Two of these rails form the top cross-member of a 20-ton press; we need 6,000 a year.

Take the middle of the rail as datum, at the mid-height of its end bolts.
- **Posts:** the rail lies flat against their sides. M16 bolts sit 268 mm either way, 23 mm above and below the datum. Their 24 mm heads are on the rail's outer side and need a socket.
- **Thrust plate:** 200 mm long and 20 mm thick, welded underneath, top face 50 mm below the datum; its 20 mm rib joins the rails mid-length.
- **Between the rails:** facing surfaces are 101 mm apart. Springs 45 mm across hang there from 12 mm cross bars, 196 mm either way and 35 mm up, welded to the rails.

The plate pushes each rail up with 98 kN; each end holds 49 kN. Stay within 320 mm either way, 60 mm above the datum and 60 mm outward. Damp workshop.

The rail needs a flat back for the posts, bending strength, and little work per piece. Rolled channel in S355 gives all three: 100 x 48 mm, drawn with even 7 mm walls of the same weight, sawn to 600 mm, drilled in a jig, and powder coated once the beam is welded.

The flanges point outward. The springs then hang between two plain faces, and the bolt heads sit inside the channel. At the brief's 23 mm above and below the datum, their corners would reach 37 mm from mid-height. The flange is drawn from 43 mm, but the real rolled section has root curves of about 8.5 mm radius, which leave the web flat only to about 32 mm. The heads would bear on the curve and couldn't seat. So the rail's holes are 19 mm above and below the datum. The posts' designer is asked to move the posts' holes from 23 to 19 mm too, as the rail bolts up only to posts drilled to match. The heads' bearing faces end at 30 mm, on flat web, and a thin-walled socket fits.

At the thrust plate's edge the bending is 49 kN x 168 mm over 36.5 cm³, or 225 MPa. At the very middle the bare channel would see 359 MPa and yield, so it relies on the plate being welded on. The 17 mm holes sit 32 mm from the ends, nearly two hole diameters.

The part in OpenSCAD (millimetres):

```openscad
// Beam channel. The origin is the datum, on the rail's back; x points up in the press, y outward and z along the rail.

$fn = 96;

CHANNEL_W = 100;
CHANNEL_H = 48;
CHANNEL_T = 7;
BEAM_L = 600;
BEAM_HOLE = 17;
BEAM_BOLT_X = 268;
BEAM_BOLT_PITCH = 38;  // at this pitch the bolt heads seat clear of the rolled channel's roots; the posts' holes must match

eps = 0.01;

module inside() {
    translate([-(CHANNEL_W / 2 - CHANNEL_T), CHANNEL_T, -BEAM_L / 2 - eps])
        cube([CHANNEL_W - 2 * CHANNEL_T, CHANNEL_H, BEAM_L + 2 * eps]);
}

difference() {
    translate([-CHANNEL_W / 2, 0, -BEAM_L / 2])
        cube([CHANNEL_W, CHANNEL_H, BEAM_L]);

    inside();

    for (x = [-1, 1] * BEAM_BOLT_PITCH / 2, z = [-1, 1] * BEAM_BOLT_X)
        translate([x, -eps, z])
            rotate([-90, 0, 0])
                cylinder(d = BEAM_HOLE, h = CHANNEL_T + 1);
}
```
